The user of a kitchen mixer tap pulls and swings this part to set flow and temperature.

- It stands on a small round face, 11.8 mm across, on the side of the handle drum. That face is the datum, and it lies 25.3 mm from the axis about which the lever turns.
- Below the face the drum has a reamed seat, 8.5 mm across and 6.5 mm deep, then an M8 x 1 thread down to 18.6 mm.
- Wet fingers need at least 60 mm to hold.
- Working force is up to 15 N at the end. Rough handling brings 100 N there.
- It must not work loose, and the joint should look like one piece with the drum.
- Soap, limescale and household cleaners; satin grey.
- 30,000 are needed a year.

A plain round rod is enough for fingers, so the pin is turned from CW617N brass bar, half its length in each chucking to keep the overhang short. It is then brushed and plated.

It stands 68.7 mm out of the drum and is 9.5 mm thick. Its foot widens to the drum's 11.8 mm in a 2 mm cove, so the two run into each other without a step.

Below the foot a plain shank, 8.46 mm across and 5 mm long, centres the pin in its reamed seat; a thread alone would let it stand off centre. The M8 x 1 thread follows, to 17 mm depth, and is set with threadlocker. In the shank, 100 N × 68.7 mm over 59.4 mm³ gives 116 MPa, which drawn brass bears. The thinner thread core relies on the seat to share the bending, which has to be tested. The top edge is rounded to 0.6 mm for the hand.

The part in FreeCAD (millimetres):

```python
"""Lever pin."""

import math

import FreeCAD as App
import Part
from FreeCAD import Vector

PIN_D = 9.5
PIN_FOOT = 25.3
PIN_TOP = 94
PIN_EDGE = 0.6
PIN_FOOT_D = 11.8
PIN_LAND = 0.2
PIN_COVE_H = 1.8
PIN_COVE = 2
PIN_THREAD = 8
PIN_STUD_L = 17
PIN_CHAMFER = 0.7
PIN_SEAT_D = 8.5
PIN_SHANK_D = PIN_SEAT_D - 0.04
PIN_SHANK_L = 5

rod, foot, top, cove = PIN_D / 2, PIN_FOOT_D / 2, PIN_TOP - PIN_FOOT, PIN_LAND + PIN_COVE_H

# Middle of the hollow cove arc
chord = math.hypot(foot - rod, PIN_COVE_H)
sag = PIN_COVE - math.sqrt(PIN_COVE**2 - (chord / 2) ** 2)
cove_mid = Vector(
    (foot + rod) / 2 - sag * PIN_COVE_H / chord,
    0,
    (PIN_LAND + cove) / 2 - sag * (foot - rod) / chord,
)

outline = Part.makePolygon(
    [
        Vector(rod, 0, cove),
        Vector(rod, 0, top),
        Vector(0, 0, top),
        Vector(0, 0, 0),
        Vector(foot, 0, 0),
        Vector(foot, 0, PIN_LAND),
    ]
)
cove_arc = Part.Arc(Vector(foot, 0, PIN_LAND), cove_mid, Vector(rod, 0, cove)).toShape()
profile = Part.Face(Part.Wire(outline.Edges + [cove_arc]))
pin = profile.revolve(Vector(0, 0, 0), Vector(0, 0, 1), 360)
pin = pin.makeFillet(PIN_EDGE, [e for e in pin.Edges if e.BoundBox.ZMin > top - 0.01])

shank = Part.makeCylinder(PIN_SHANK_D / 2, PIN_SHANK_L, Vector(0, 0, -PIN_SHANK_L))
stud = Part.makeCylinder(PIN_THREAD / 2, PIN_STUD_L, Vector(0, 0, -PIN_STUD_L))
stud = stud.makeChamfer(
    PIN_CHAMFER, [e for e in stud.Edges if e.BoundBox.ZMax < -PIN_STUD_L + 0.01]
)

result = pin.fuse([shank, stud]).removeSplitter()
Part.show(result)
```
